Design one clamp for two places on a helicopter's tail boom, a 40 mm aluminium tube with a 1.5 mm wall. In the first place it carries a 45 g navigation unit, 62 × 40 mm, stuck on top with adhesive foam. In the second, an M4 bolt across the boom, 29 mm below its axis, holds a lamp and the ends of two struts; the lamp's stirrup is 16 mm wide inside, and the struts sit outside it. Together the struts may have to hold the boom against 120 N sideways. The clamp must not turn or creep under vibration, nor need holes in the boom. It sits in the open, in spray and rain. 400 a year.

Holes would weaken a thin boom, so the clamp grips by friction. It is a slit ring, 4 mm thick round a 40.04 mm bore, with a lug below.

The lug is 16 mm wide and fits straight between the stirrup's cheeks. Its 4.5 mm hole lies 29 mm below the boom's axis. The same M4 bolt that holds lamp and struts therefore also closes the 3.2 mm slit and tightens the ring; in the other place a short screw does that.

On top the ring ends in a flat, 16 mm wide and 25 mm above the boom's axis, where the foam sticks. Both places use the same piece, which doubles the batch.

Every cut runs straight through, so it is milled from 12 mm 6061-T6 plate, with one hole drilled across. Fillets of 2.1 mm ease the corners between ring and lug, where the clamping bends it. The two corners beside the flat are drawn sharp; there a 4 mm cutter leaves its own radius of 2 mm, which ends 1 mm below the flat and does no harm. It is tumbled and anodised.

The model, in build123d:

```python
"""Boom clamp. A slit ring with its lug below and a flat on top. The boom's axis is z, and y points up."""

from build123d import *

BOOM_D = 40
X = Vector(1, 0, 0)
CLEARANCE = {3: 3.4, 4: 4.5, 5: 5.5, 6: 6.6}


def facing(point, way, across=None):
    """A place whose z points that way."""
    return Location(Plane(point, x_dir=across, z_dir=way))


def drill(places, d, depth):
    add([Solid.make_cylinder(d / 2, depth).moved(place * Pos(Z=-depth)) for place in places], mode=Mode.SUBTRACT)


CLAMP_W = 12
LUG_DROP = 29
LATCH_DROP = 36
SLIT = (3.2, -14)
bore = BOOM_D
square = False

r = bore / 2 + 4
drop = LATCH_DROP if square else LUG_DROP
with BuildPart() as clamp:
    with BuildSketch() as outline:
        RectangleRounded(2 * r, 2 * r + 4, 7) if square else Circle(r)
        with Locations((0, (r + 1 - drop - 5) / 2)):
            Rectangle(16, r + 1 + drop + 5)
        fillet([v for v in outline.vertices() if abs(abs(v.X) - 8) < 0.01 and -drop < v.Y < 0], 2.1)
        with Locations((0, -drop)):
            Rectangle(SLIT[0], 30, mode=Mode.SUBTRACT)
    extrude(amount=CLAMP_W / 2, both=True)
    drill([Pos(Z=CLAMP_W / 2)], bore + 0.04, CLAMP_W)
    drill([facing((8, -drop, 0), X)], CLEARANCE[4], 16)

result = clamp.part
```
